Two cable loops leave the robot's turning column and must be held out from it. We need the bracket that does this, 300 a year.

Coordinates turn with the column: x rearward from its axis, y sideways, z up from the floor. The column offers a milled face at y = -46, looking toward -y, with two M6 threads at x = 170, z = 253 and 273. Two cable clips are to stand on a face at y = -151, also looking toward -y, each held by an M6 screw and nut: one at x = 126, z = 291, the other at x = 128, z = 247. The larger clip holds its cable 24 off that face.

A fixed stop on the base reaches up to z = 230, and the bracket swings over it. Allow a pull of 100 N in any direction from the swinging loops. Weld spatter and dust are normal.

Both faces look the same way, 105 apart, with the clips ahead of the screws. A Z of bent plate follows from that. The foot turns rearward over the two threads, an upright web runs outward at x = 150, and the clip plate turns forward. The screw heads at x = 170 thus stay open to a key from outside.

The worst pull is along x, across the thin web. 100 N at the larger cable acts about 125 from the foot: 12.5 N m on a section of 40 × 4²/6 = 107 mm³, or 117 MPa. S355 at 4 mm carries that easily; 2 mm sheet would see about 470.

The web is 40 high at the foot and widens to 64 at the clips, whose screws are 44 apart. Its lowest edge is at z = 237, so it passes 7 above the stop. It is laser-cut, bent twice and powder-coated.

CAD program (CadQuery, mm):

```python
"""Outrigger. Holds two cable loops out from the turning column, above the base's stop; in the column's coordinates."""

import cadquery as cq

CLEAR = {3: 3.4, 4: 4.5, 5: 5.5, 6: 6.6, 8: 9, 10: 11, 12: 13, 14: 15.5}

RIB_T = 4  # thickness of the plate
OUTRIGGER_X, OUTRIGGER_Y = 150, (-46, -151)
OUTRIGGER_SCREWS = [(170, 253), (170, 273)]  # x, z
TURRET_CLIP, LOOP_CLIP = (126, 291), (128, 247)

t, (root, tip), low, high = RIB_T, OUTRIGGER_Y, (243, 237), (283, 301)
x0, x1 = OUTRIGGER_X, OUTRIGGER_X + t
root_end, tip_end = x0 + 34, x1 - 39
bend = 2 * t  # outside radius of the bends

# the bent sheet, seen from above
sheet = (
    cq.Workplane("XY", origin=(0, 0, low[1]))
    .moveTo(root_end, root)
    .lineTo(x0 + bend, root)
    .tangentArcPoint((x0, root - bend), relative=False)
    .lineTo(x0, tip + bend)
    .tangentArcPoint((x1 - bend, tip + t), relative=False)
    .lineTo(tip_end, tip + t)
    .lineTo(tip_end, tip)
    .lineTo(x1 - bend, tip)
    .tangentArcPoint((x1, tip + bend), relative=False)
    .lineTo(x1, root - bend)
    .tangentArcPoint((x0 + bend, root - t), relative=False)
    .lineTo(root_end, root - t)
    .close()
    .extrude(high[1] - low[1])
)

# its outline from the side: the plate widens from the root flange to the tip flange
outline = (
    cq.Workplane("YZ", origin=(tip_end - 1, 0, 0))
    .polyline([
        (root, low[0]), (root - bend, low[0]), (tip + bend, low[1]), (tip, low[1]),
        (tip, high[1]), (tip + bend, high[1]), (root - bend, high[0]), (root, high[0]),
    ])
    .close()
    .extrude(root_end - tip_end + 2)
)

# each hole meets only one of the two flanges
holes = (
    cq.Workplane("XZ", origin=(0, root, 0))
    .pushPoints(OUTRIGGER_SCREWS + [TURRET_CLIP, LOOP_CLIP])
    .circle(CLEAR[6] / 2)
    .extrude(root - tip)
)

result = sheet.intersect(outline).cut(holes)
```
